Here's an awkward gear: it has to turn around a fixed hood. Datum: its 1.2 mm steel pin, z up from the lowest plane it may use.

The hood's radius is 3.5 mm at z 0 and 3.4 mm at z 2.0; a neck of 1.9 mm radius continues to z 3.8, where the gear rests. A cover stops it at z 9.4.

- Driven by a nylon pinion at 9.0 mm: 11 teeth, module 0.3, 20°, shift +0.3, tip radius 2.09 mm, z −0.4 to 1.7. Ratio 49:11.
- Drives a glass-filled nylon wheel on the same side at 9.0 mm: 35 teeth, module 0.4, 20°, shift −0.4, tip radius 7.26 mm, z 6.4 to 9.2. Ratio 3.5:1.
- That wheel's own pinion, radius 3.66 mm, fills z 1.95 to 6.4.

It carries 0.055 N·m at stall and turns at 650 rpm. Make 50,000 a year.

The hood leaves one workable form, a bell: a 49-tooth wheel at the rim, a cone over the hood and a 10-tooth pinion on the crown. The outside starts at 5.0 mm radius, which clears the neighbouring pinion by 0.34 mm. The wall and the crown are 1.1 mm thick, and the 10° taper lets the mould draw.

Acetal is chosen because both mating gears are nylon. It also keeps its size in damp air and slides well on the steel pin.

A wide wheel on a short bore would rock. A hub inside the bell reaches down to the hood's neck and lengthens the bore from 4.3 to 5.4 mm. With 0.04 mm of play, the rim then tips by 0.04 / 5.4 x 7.6 = 0.06 mm.

The pinion is 3.2 mm long, which covers the 2.8 mm face it drives. Three gates in shallow wells on the underside keep the moulded wheel round.

The part in CadQuery (millimetres):

```python
"""Second gear. A bell over the motor's hood: the wheel at its rim, the pinion on its crown, and inside a short hub that lengthens its bore."""

from math import acos, cos, pi, radians, sin, tan
import cadquery as cq


class Stage:
    def __init__(self, module, pinion, wheel, angle, shift, addendum, clearance, pinion_backlash, wheel_backlash):
        self.module, self.pinion, self.wheel = module, pinion, wheel
        self.angle, self.shift = angle, shift
        self.addendum, self.clearance = addendum, clearance
        self.pinion_backlash, self.wheel_backlash = pinion_backlash, wheel_backlash


EDGE_R = 0.3
STAGE_2 = Stage(0.3, 11, 49, 20, 0.3, 1.15, 0.3, -0.1, 0.25)  # gear 1 to gear 2
STAGE_3 = Stage(0.4, 10, 35, 20, 0.4, 1.05, 0.25, -0.05, 0.15)  # gear 2 to gear 3
LEAD_IN = 0.3
GEAR_2_PLAY = 0.04
FAR_PIN_D = 1.2
Z_GEAR_2, GEAR_2_FACE, GEAR_2_H = 23.8, 1.6, 9.2
BELL_R, BELL_WALL, BELL_H, BELL_DRAFT, BELL_HUB_R = 5.0, 1.1, 6.0, 10, 1.6
GATES = 3
GEAR_2_GATE_R = 5.4
GATE_WELL_D = 1.6
GATE_WELL_H = 0.25
Z_HOOD_TOP = 27.6


def down(z, x=0.0):
    """A sketch plane that extrudes downward."""
    return cq.Plane(origin=(x, 0, z), xDir=(1, 0, 0), normal=(0, 0, -1))


def slope(height, angle):
    return height * tan(radians(angle))


def polar(radius, angle):
    return radius * cos(angle), radius * sin(angle)


def teeth(stage, count, shift, backlash, turn):
    """Involute spur teeth; each gap ends in one full radius, tangent to both flanks. A tooth points along +x before the outline is turned by so many pitches."""
    alpha, pitch, gap = radians(stage.angle), stage.module * count / 2, pi / count
    base, tip = pitch * cos(alpha), pitch + stage.module * (stage.addendum + shift)
    root = pitch - stage.module * (stage.addendum + stage.clearance - shift)

    def lean(radius):
        return acos(min(base / radius, 1))

    def half(radius):
        return (pi / 2 + 2 * shift * tan(alpha) - backlash) / count + tan(alpha) - alpha - tan(lean(radius)) + lean(radius)

    def floor(radius):
        """How deep a root radius reaches that leaves the flanks here."""
        opening = gap - half(radius)
        return radius * (cos(lean(radius)) - sin(opening)) / cos(opening + lean(radius))

    form, high = root, tip
    while high - form > 1e-7:
        middle = (form + high) / 2
        form, high = (middle, high) if floor(middle) < root else (form, middle)
    radii = [form + (tip - form) * k / 6 for k in range(7)]
    outline = cq.Workplane("XY")
    for k in range(count):
        mid = (k + turn) * 2 * gap
        outline = (
            outline
            .spline(
                [polar(r, mid - half(r)) for r in radii],
                tangents=[polar(1, mid - half(r) + lean(r)) for r in (form, tip)],
            )
            .threePointArc(polar(tip, mid), polar(tip, mid + half(tip)))
            .spline(
                [polar(r, mid + half(r)) for r in reversed(radii)],
                tangents=[polar(-1, mid + half(r) - lean(r)) for r in (tip, form)],
            )
            .threePointArc(polar(root, mid + gap), polar(form, mid + 2 * gap - half(form)))
        )
    return outline.close()


def pinion_teeth(stage, turn=0.0):
    return teeth(stage, stage.pinion, stage.shift, stage.pinion_backlash, turn)


def wheel_teeth(stage, turn=0.0):
    return teeth(stage, stage.wheel, -stage.shift, stage.wheel_backlash, turn)


def pin_bore(diameter, height):
    """A gear's running bore, with a lead-in at its lower end."""
    lead_in = cq.Solid.makeCone(diameter / 2 + 0.2, diameter / 2, LEAD_IN)
    return cq.Workplane("XY").circle(diameter / 2).extrude(height).union(cq.Workplane(obj=lead_in))


def gate_wells(radius):
    """Shallow wells in a wheel's underside, in which the stubs of its gates lie."""
    well = cq.Solid.makeCone(GATE_WELL_D / 2, GATE_WELL_D / 2 - 0.1, GATE_WELL_H)
    return cq.Workplane("XY").polarArray(radius, 0, 360, GATES).eachpoint(lambda loc: well.moved(loc))


z_crown, z_hub = BELL_H - BELL_WALL, Z_HOOD_TOP - Z_GEAR_2

bell = (
    cq.Workplane("XY", origin=(0, 0, GEAR_2_FACE))
    .circle(BELL_R)
    .extrude(BELL_H - GEAR_2_FACE, taper=BELL_DRAFT)
    .faces(">Z")
    .edges()
    .fillet(0.8)
)
pinion = pinion_teeth(STAGE_3).extrude(GEAR_2_H - BELL_H).translate((0, 0, BELL_H))
cavity = (
    cq.Workplane("XY")
    .circle(BELL_R - BELL_WALL + slope(GEAR_2_FACE, BELL_DRAFT))
    .extrude(z_crown, taper=BELL_DRAFT)
)
hub = cq.Workplane(down(z_crown)).circle(BELL_HUB_R).extrude(z_crown - z_hub, taper=2)

gear = (
    wheel_teeth(STAGE_2)
    .extrude(GEAR_2_FACE)
    .union(bell)
    .union(pinion)
    .cut(cavity)
    .union(hub)
    .edges("%CIRCLE")
    .edges(cq.selectors.BoxSelector((-BELL_R, -BELL_R, z_crown - 0.1), (BELL_R, BELL_R, z_crown + 0.1)))
    .fillet(EDGE_R)
    .cut(pin_bore(FAR_PIN_D + GEAR_2_PLAY, GEAR_2_H).translate((0, 0, z_hub)))
    .cut(gate_wells(GEAR_2_GATE_R))
)

result = gear
```
